In a small drone, a soft lithium pouch cell, 32 × 17 × 7.5 mm, lies on the floor of its cover under two crossed plastic beams. Measured from the cell's upper face, the beams' flat undersides are at 1.05 mm; each is 4.6 mm wide, and they cross over the cell's middle. This part fills that gap so that the cell does not rattle in flips and landings, yet it must give way when the cell swells with age by about 5% of its thickness. It must stay with the cell when the cover is opened, and have no hard edges against the pouch. One goes into each of 100,000 drones a year.

A rigid spacer would press into the pouch as it swells, so this is soft foam, 1.5 mm thick. In the 1.05 mm gap it is squeezed by 30%, enough to hold the cell down on its cover. Swelling of 5% takes another 0.4 mm and leaves nearly 0.7 mm for the foam, so the beams never touch the pouch.

It measures 20 × 10 mm and sits at the cell's middle, where the beams cross. They bear on it over 20 × 4.6 + 5.4 × 4.6 = 117 mm², which spreads the load. Covering the whole cell would add foam where no beam presses.

The sheet is self-adhesive, so the pad stays on the cell. It is die-cut, with 1 mm corners that do not lift.

CAD program (FreeCAD, mm):

```python
"""Cell pad."""

import FreeCAD as App
import Part
from FreeCAD import Vector

PAD_L, PAD_W, PAD_T, PAD_R = 20, 10, 1.5, 1  # squeezed between cell and beams, it lets the cell swell
length = PAD_L
width = PAD_W
thickness = PAD_T

pad = Part.makeBox(length, width, thickness, Vector(-length / 2, -width / 2, 0))
corners = [e for e in pad.Edges if e.BoundBox.ZLength > thickness / 2]
result = pad.makeFillet(PAD_R, corners)

Part.show(result)
```
